A centrifuge rotor has six pockets for 15 ml tubes. This part lets a pocket take a smaller tube.

1. Tube: 3 to 5 ml, 13 mm across, round-bottomed, 75 mm long, about 10 g full. It must lift out easily by its cap.
2. Pocket, measured along its axis from the mouth: a 45° lead-in, 0.8 mm deep, down to 18.2 mm diameter; then a bore narrowing evenly to 17.2 mm at 60 mm depth; then a cone to 82 mm.
3. The pocket leans 36° from upright, its mouth centred 46 mm from the rotor's axis, and turns at 5,000 rpm.
4. The part drops in and comes out by hand, without sticking after a run.
5. It is washed with detergent or 70% ethanol.

Six go with each machine: 18,000 a year.

Resting on the pocket's deep cone would wedge the part in, so it hangs from the lead-in instead. A 45° shoulder under a 20 mm head sits there, and the head stands 5 mm proud for the fingers. Below it the body follows the pocket's 0.5° taper with 0.15 mm of play all round and ends 57.5 mm deep, above the cone.

The bore is 13.2 mm near the bottom, opens by the same taper and is 60 mm deep, so 15 mm of a 75 mm tube stands out. Its floor is rounded for the tube and 2.5 mm thick. The wall is about 1.9 mm from the head down to the foot, which suits moulding. A square outside corner at the foot would leave about 5.4 mm of plastic between the corner and the rounded bore, and so thick a ring cools slowly and sinks or forms voids. That corner is therefore rounded to a 7.6 mm radius, which leaves 2 to 2.5 mm all round the foot.

Polypropylene resists the cleaners and is light, which matters because the part's own weight also pulls. Tube and adapter together press along the pocket with about 150 N; on the shoulder's ring, 48 mm² seen along the axis, that is about 3 MPa.

CAD program (OpenSCAD, mm):

```openscad
// Long adapter.

$fn = 96;

LEAD_IN = 0.8;
POCKET_D = 17.2;
POCKET_DEPTH = 82;
POCKET_CONE = 22;
BORE_DRAFT = 0.5;
MOUTH_R = POCKET_D / 2 + (POCKET_DEPTH - POCKET_CONE - LEAD_IN) * tan(BORE_DRAFT);
LONG_ADAPTER = [13.2, 60];  // bore and depth, for 3 to 5 ml tubes
ADAPTER_PLAY = 0.15;
ADAPTER_HEAD = [20, 5];  // diameter, height over the pocket's mouth
ADAPTER_FLOOR = 2.5;

// It hangs in a pocket's lead-in by the cone under its head; z = 0 is its mouth.
module make_adapter(bore, depth) {
    head_d = ADAPTER_HEAD[0];
    head_h = ADAPTER_HEAD[1];
    lean = tan(BORE_DRAFT);
    neck = MOUTH_R - ADAPTER_PLAY;
    seat = -head_h - LEAD_IN - ADAPTER_PLAY;
    length = depth + ADAPTER_FLOOR;
    mouth = bore / 2 + (depth - bore / 2) * lean;

    // rounded corner between the bore's wall and its floor
    foot = bore / 2 * (1 - lean);
    inner_r = bore / 2 - 1;
    wall = atan((mouth - foot) / (depth - LEAD_IN));
    inner_x = foot + inner_r * tan(wall) - inner_r / cos(wall);
    steps = $fn / 4;
    inner = [for (i = [0 : steps])
        let (a = -wall - (90 - wall) * i / steps)
        [inner_x + inner_r * cos(a), -depth + inner_r * (1 + sin(a))]];

    // rounded outside corner of the foot, which keeps the plastic round the bore thin
    outer_r = bore / 2 + 1;
    outer_x = neck - (length + seat - outer_r) * lean - outer_r / cos(BORE_DRAFT);
    outer = [for (i = [0 : steps])
        let (a = -90 + (90 - BORE_DRAFT) * i / steps)
        [outer_x + outer_r * cos(a), -length + outer_r * (1 + sin(a))]];

    rotate_extrude()
        polygon(concat(
            [[0, -length]],
            outer,
            [
                [neck, seat],
                [head_d / 2, seat + head_d / 2 - neck],
                [head_d / 2 + 0.1, 0],
                [mouth + LEAD_IN, 0],
                [mouth, -LEAD_IN]
            ],
            inner,
            [[0, -depth]]
        ));
}

make_adapter(LONG_ADAPTER[0], LONG_ADAPTER[1]);
```
